Please design the large gear of a robot's waist drive; we need 120 a year. It turns the hollow input of a reducer. Datum is that input's flange, which the gear sits on: six M8 threads on a 130 mm circle, round a 90 mm sleeve that passes up through the gear.

The mating pinion has 22 teeth of module 3 and a 20° pressure angle. Its axis is 165 mm away, and its teeth run from 0.5 to 28.5 mm above the datum. A 90 x 115 x 13 ball bearing goes on the sleeve, with its inner ring's lower face 33 mm up; its outer ring must stay free. The housing's roof is 31 mm up, and the grease room's radius is at least 173 mm.

The reducer's peak puts 219 N m on the gear, which runs at up to 742 rpm in grease.

A centre distance of 165 with a 22-tooth pinion gives 2 x 165 / 3 - 22 = 88 teeth, a 4 to 1 step. The peak force at the teeth is 219 / 0.132 = 1.7 kN.

The face is 26 wide, which uses nearly all of the pinion and leaves 5 mm under the roof. Tooth bending is then only about 1,660 / (26 x 3 x 0.43) = 49 MPa, so wear decides the material: 16MnCr5, hobbed and case hardened. The teeth are cut 0.12 thin for backlash. The bore is ground after hardening, to 90.02, because it centres the gear on the sleeve.

A boss of 96 mm rises from the face to 33 mm. It carries the bearing's inner ring and stays clear of the outer one. The six screws each pass 219 / (6 x 0.065) = 560 N by friction. Their heads lie in counterbores 12 deep, so nothing stands up toward the roof.

CAD program (build123d, mm):

```python
"""Waist wheel."""

import math
from build123d import *

def polar(r, angle, centre=(0, 0)):
    return (centre[0] + r * math.cos(math.radians(angle)), centre[1] + r * math.sin(math.radians(angle)))


def ring(circle, count, first=0, centre=(0, 0)):
    return [polar(circle / 2, first + 360 * k / count, centre) for k in range(count)]


CLEAR = {3: 3.4, 4: 4.5, 5: 5.5, 6: 6.6, 8: 9, 10: 11, 12: 13.5, 16: 17.5, 20: 22}
SINK = {5: 10, 6: 11, 8: 15, 10: 18, 12: 20, 16: 26, 20: 33}  # counterbores


class Sizes:
    """A named group of sizes."""

    def __init__(self, **sizes):
        self.__dict__.update(sizes)


BIG_MOTOR = Sizes(square=180, flange=18, length=300, spigot=114.3, spigot_t=5, circle=200, screw=12, shaft=35, shaft_l=65, collar=9, key=(10, 8, 40), key_top=20.5, encoder=(96, 40), socket=(68, 28), end_screw=8, o_ring=124, ring_z=-1)
SMALL_MOTOR = Sizes(square=100, flange=10, length=140, spigot=95, spigot_t=3, circle=115, screw=8, shaft=19, shaft_l=55, collar=5, key=(6, 6, 36), key_top=12, encoder=(52, 22), socket=(38, 17), end_screw=6, o_ring=90, ring_z=4)
WAIST_RV = Sizes(flange=440, t=30, pilot=376, pilot_l=20, case=72, carrier=330, out=90, back=26, hollow=90, circle=412, screw=12, count=24, out_screw=16, ratio=35.6)
SHOULDER_RV = Sizes(flange=325, t=25, pilot=284, pilot_l=20, case=70, carrier=250, out=86, back=34, hollow=40, circle=304, screw=12, count=24, out_screw=16, ratio=156, planet=108)
ELBOW_RV = Sizes(flange=295, t=25, pilot=255, pilot_l=20, case=70, carrier=226, out=86, back=34, hollow=40, circle=276, screw=10, count=24, out_screw=16, ratio=156, planet=94)
WRIST_RV = Sizes(flange=160, t=20, pilot=130, pilot_l=15, case=45, carrier=104, out=54, back=40, hollow=36, circle=146, screw=6, count=12, out_screw=8, ratio=30)
CARRIER_ANGLES = [group + step for group in (-25, 95, 215) for step in (-27, -9, 9, 27)]
WAIST_RV.holes, WRIST_RV.holes = ring(280, 12, 15), ring(84, 12, 15)
SHOULDER_RV.holes, ELBOW_RV.holes = [polar(100, a) for a in CARRIER_ANGLES], [polar(95, a) for a in CARRIER_ANGLES]
WAIST_RV.first, SHOULDER_RV.first, ELBOW_RV.first, WRIST_RV.first = 7.5, 0, 0, 0  # the waist's case screws pass to each side of its pinion
WAIST_GEARS = Sizes(module=3, pinion=22, wheel=88, face=26, high=33, sleeve=90, sleeve_bore=83, circle=130, screw=8, sink=12, hub=56, washer=(44, 4, 11), motor=BIG_MOTOR)
WRIST_GEARS = Sizes(module=2, pinion=20, wheel=50, face=17, high=21, sleeve=40, sleeve_bore=32, circle=62, screw=5, sink=6, hub=32, washer=(28, 3, 8), motor=SMALL_MOTOR)
BACKLASH = 0.12
for gears in (WAIST_GEARS, WRIST_GEARS):
    gears.centres = gears.module * (gears.pinion + gears.wheel) / 2
    gears.pinion_l = gears.motor.shaft_l - gears.motor.collar + 0.5
BASE_DECK = 140
TURRET_SEAT = BASE_DECK + WAIST_RV.out
WAIST_WHEEL_Z = 272
WAIST_BEARING = (90, 115, 13)
WRIST_SEAT = -150
WRIST_WHEEL_Y = -42
WRIST_BEARING = (40, 52, 7)


def disc(r, centre=(0, 0)):
    return Face(Wire.make_circle(r, Plane((*centre, 0))))


def prism(face, start, end, on=Plane.XY):
    return on.offset(start).location * Solid.extrude(face, (0, 0, end - start))


def spun(profile):
    """A solid of revolution about Z through the corners (r, z)."""
    return Solid.revolve(Face(Wire.make_polygon([(r, 0, z) for r, z in profile])), 360, Axis.Z)


def top(z, points=((0, 0),), on=Plane.XY):
    """Places on a face that looks along Z."""
    return [on.location * Pos(x, y, z) for x, y in points]


def under(z, points=((0, 0),), on=Plane.XY):
    """Places on a face that looks against Z."""
    return [place * Rot(180, 0, 0) for place in top(z, points, on)]


class Bore(BasePartObject):
    """A stepped hole, each step (diameter, depth from the face), with a lead-in; "free" clears its width above the face."""

    def __init__(self, *steps, lead=0, free=0):
        mouth = steps[0][0] / 2 + lead
        profile, last = [(0, free), (mouth, free), (mouth, 0)], lead
        for d, depth in steps:
            profile += [(d / 2, -last), (d / 2, -depth)]
            last = depth
        super().__init__(spun(list(dict.fromkeys(profile + [(0, -last)]))).clean(), mode=Mode.SUBTRACT)


class Sunk(Bore):
    """A screw's clearance hole under its head's seat, and the counterbore above."""

    def __init__(self, d, grip, sink):
        super().__init__((SINK[d], 0), (CLEAR[d], grip), free=sink)


def gear_face(module, teeth):
    pitch = module * teeth / 2
    base, root, tip = pitch * math.cos(math.radians(20)), pitch - 1.25 * module, pitch + module
    involute = lambda r: math.sqrt((r / base) ** 2 - 1) - math.acos(base / r)
    half = lambda r: math.degrees((math.pi * module / 2 - BACKLASH) / (2 * pitch) + involute(pitch) - involute(max(r, base)))
    flank = [(r, half(r)) for r in (root, *(max(base, root + 0.3 * module) + (tip - max(base, root + 0.3 * module)) * k for k in (0, 0.45, 1)))]
    edges = []
    for k in range(teeth):
        mid, step = 360 * k / teeth, 360 / teeth
        up, down = [polar(r, mid - a) for r, a in flank], [polar(r, mid + a) for r, a in reversed(flank)]
        edges += [Edge.make_line(*up[:2]), Edge.make_three_point_arc(*up[1:]), Edge.make_line(up[3], down[0]), Edge.make_three_point_arc(*down[:3]), Edge.make_line(*down[2:]),
                  Edge.make_line(down[3], polar(root, mid + step - flank[0][1]))]
    return Face(Wire(edges))


WAIST_GEARS.bearing, WRIST_GEARS.bearing = WAIST_BEARING, WRIST_BEARING
WAIST_GEARS.seat, WRIST_GEARS.seat = WAIST_WHEEL_Z - TURRET_SEAT, WRIST_WHEEL_Y - WRIST_SEAT
gears = WAIST_GEARS

with BuildPart() as piece:
    extrude(gear_face(gears.module, gears.wheel), gears.face, dir=(0, 0, 1))
    add(prism(disc(gears.sleeve / 2 + 3), gears.face, gears.high))
    with Locations(under(0)):
        Bore((gears.sleeve + 0.02, gears.high), lead=0.5)
    with Locations(top(gears.face - gears.sink, ring(gears.circle, 6))):
        Sunk(gears.screw, gears.face - gears.sink, gears.sink)

result = piece.part
```
